- Job: the floor of a desktop pen plotter. It joins a raised rail on the left to the writing surface and keeps the machine planted.
- Datum: front left corner of the writing frame, x right, y to the rear, in mm.
- Two rail supports stand on it, outer faces at y = -36 and 394. Each is held by M5 bolts at x = -38 and 22, 10 in from its outer face.
- A 1 mm writing pad covers x -10 to 223, y -15 to 327. M3 screws at x = -5, y = 20, 96, 172 and 248.
- A paper clamp takes M3 screws at (66.5, 304) and (149.5, 304).
- A screw at x = -92 must stay reachable from below.
- Stick-on rubber feet, 20 mm across, go underneath.
- Load: 1.5 N m from an overhanging arm, through the supports. Whole machine at most 4 kg.
- Indoor desk use, handled often. 1,500 a year.

The plate has to be flat, heavy and full of accurately placed holes, so I laser-cut it from 1.5 mm DC01 steel and powder coat it. At 285 x 430 mm it weighs 1.4 kg, a good share of the 4 kg allowed, and low down where it steadies the machine.

Front and rear edges lie flush with the supports' outer faces. The left edge stops at x = -62. That takes in the bolts at -38 and leaves the screw at -92 open from below.

The two right corners, where hands load paper, have an 18 mm radius. It ends 3 mm short of the pad's front edge, so the pad is supported right to its corner. The left corners get 2 mm.

Bolt holes are 5.5 mm for M5 and 3.6 mm for M3, which lets pad, clamp and supports find their places before tightening.

CAD program (FreeCAD, mm):

```python
"""Base plate."""

import FreeCAD as App
import Part
from FreeCAD import Vector

M3_WIDE = 3.6
M5_CLEAR = 5.5
BASE_X0, BASE_X1, BASE_Y0, BASE_Y1 = -62, 223, -36, 394
BASE_T, BASE_R, BASE_LEFT_R = 1.5, 18, 2
GRID_L = 300
PAD_SCREW_X, PAD_SCREW_Y, PAD_SCREW_PITCH = -5, 20, 76
PAD_SCREWS = [(PAD_SCREW_X, PAD_SCREW_Y + k * PAD_SCREW_PITCH) for k in range(4)]
CLAMP_X, CLAMP_Y = 108, GRID_L
CLAMP_HOLE_PITCH = 83
CLAMP_HOLE_Y = 4
CLAMP_SCREWS = [(CLAMP_X + s * CLAMP_HOLE_PITCH / 2, CLAMP_Y + CLAMP_HOLE_Y) for s in (-1, 1)]
END_BOLT_XS, END_BOLT_IN = (-38, 22), 10
END_BOLTS = [(x, y) for y in (BASE_Y0 + END_BOLT_IN, BASE_Y1 - END_BOLT_IN) for x in END_BOLT_XS]


def upright_edges(shape, x):
    """The vertical edges of a shape at one x."""
    return [
        e
        for e in shape.Edges
        if abs(e.CenterOfMass.x - x) < 1e-4 and abs(e.BoundBox.ZLength - BASE_T) < 1e-4
    ]


def holes(points, diameter):
    return [Part.makeCylinder(diameter / 2, BASE_T + 2, Vector(x, y, -1)) for x, y in points]


plate = Part.makeBox(BASE_X1 - BASE_X0, BASE_Y1 - BASE_Y0, BASE_T, Vector(BASE_X0, BASE_Y0, 0))
plate = plate.makeFillet(BASE_R, upright_edges(plate, BASE_X1))
plate = plate.makeFillet(BASE_LEFT_R, upright_edges(plate, BASE_X0))

result = plate.cut(holes(END_BOLTS, M5_CLEAR) + holes(PAD_SCREWS + CLAMP_SCREWS, M3_WIDE))
Part.show(result)
```
